This part closes the bottom of a soil probe's case and is the lower stop of its feed. With the probe's axis and the case's lower edge as datum, x to the left and y rearward, the inner faces of the walls stand at y = -27 and 45 mm and those of the panes at x = ±73 mm. Screws come in 4 mm up, at x = ±58 through the walls and at y = -21 and 39 through the panes. A 15 mm cone passes on the axis and needs backing against side knocks; a circlip on its rod, 16.2 mm across the lugs, follows it through. An 8 mm guide rod at (45, 0) ends 3 mm up and must be held sideways. The carriage has to come down to 8 mm, pressing with 200 N; at (-47, 9) its 10.2 mm nut hangs 4 mm lower, and the feed screw ends at 7 mm. Sand falls in. One a year.

The carriage must reach 8 mm above the lower edge, so the plate can be no thicker. I use 7.94 mm aluminium 6061-T6, cut by laser, with the guide rod's seat end-milled flat. That is thick enough for threads in its edges: M4, 9 mm deep, for the walls, and M3, 7.5 mm deep, for the panes. The 200 N stop load comes down at x = -47, so the two M4 screws at x = -58 take most of it, 200 x 105 / 116 / 2 = 90 N each, and the other two about 10 N each. That is little for an M4.

The cone's hole is 18 mm across. Its play all round, 1.5 mm at the cone and 0.9 mm at the circlip, lets both pass freely, yet the edge catches the cone before a side knock can bend the rod far. Sand that falls in can leave the same way.

A blind seat of 8.1 mm, sunk 5 mm deep from above, locates the guide rod. A hole 12 mm across takes the feed screw's end and the nut, so the carriage itself lands on the plate and not on the nut. This hole goes right through, so that the sand drops out. A blind seat 5 mm deep would keep it: the nut would come within 1 mm of its bottom, and packed sand could stop the carriage up to 4 mm short.

The part in OpenSCAD (millimetres):

```openscad
// Case floor. The probe's axis stands at x = 0, y = 643; z = 0 is the case's lower edge.

$fn = 96;
eps = 0.01;

PITCH = [[2.5, 0.45], [3, 0.5], [4, 0.7], [5, 0.8], [6, 1.0]];
CASE_Y = [613, 691];
CASE_X = 75;
CASE_T = 3.04;
SHELF_T = 7.94;
PANE_T = 2;
PROBE_Y = 643;
FEED_X = -47;
FEED_Y = 652;
GUIDE_X = 45;
GUIDE_D = 8;
GUIDE_SEAT = 5;
CONE_WAY = 18;

CASE_IN_Y = [CASE_Y[0] + CASE_T, CASE_Y[1] - CASE_T];
CASE_IN_X = CASE_X - PANE_T;
CASE_SCREW_X = [-58, 58];
PANE_SCREW_Y = [622, 682];

// Tapped hole along +z, with the drill that goes before the tap
module tap(d, depth) {
    pitch = lookup(d, PITCH);
    translate([0, 0, -eps]) cylinder(d = d, h = depth + eps);
    cylinder(d = d - pitch, h = depth + 3 * pitch);
}

module through(d) {
    translate([0, 0, -eps]) cylinder(d = d, h = SHELF_T + 2 * eps);
}

module case_edge_holes() {
    for (s = [-1, 1]) {
        for (x = CASE_SCREW_X)
            translate([x, CASE_IN_Y[s < 0 ? 0 : 1], SHELF_T / 2])
                rotate([s * 90, 0, 0]) tap(4, 9);
        for (y = PANE_SCREW_Y)
            translate([s * CASE_IN_X, y, SHELF_T / 2])
                rotate([0, -s * 90, 0]) tap(3, 7.5);
    }
}

module case_floor_holes() {
    translate([GUIDE_X, PROBE_Y, SHELF_T - GUIDE_SEAT])
        cylinder(d = GUIDE_D + 0.1, h = GUIDE_SEAT + eps);
    translate([0, PROBE_Y, 0]) through(CONE_WAY);
    // takes the lead screw's end, and its nut at the end of the feed, and lets sand drop out
    translate([FEED_X, FEED_Y, 0]) through(12);
}

module case_plate(x0, x1) {
    translate([x0, CASE_IN_Y[0], 0])
        cube([x1 - x0, CASE_IN_Y[1] - CASE_IN_Y[0], SHELF_T]);
}

difference() {
    case_plate(-CASE_IN_X, CASE_IN_X);
    case_floor_holes();
    case_edge_holes();
}
```
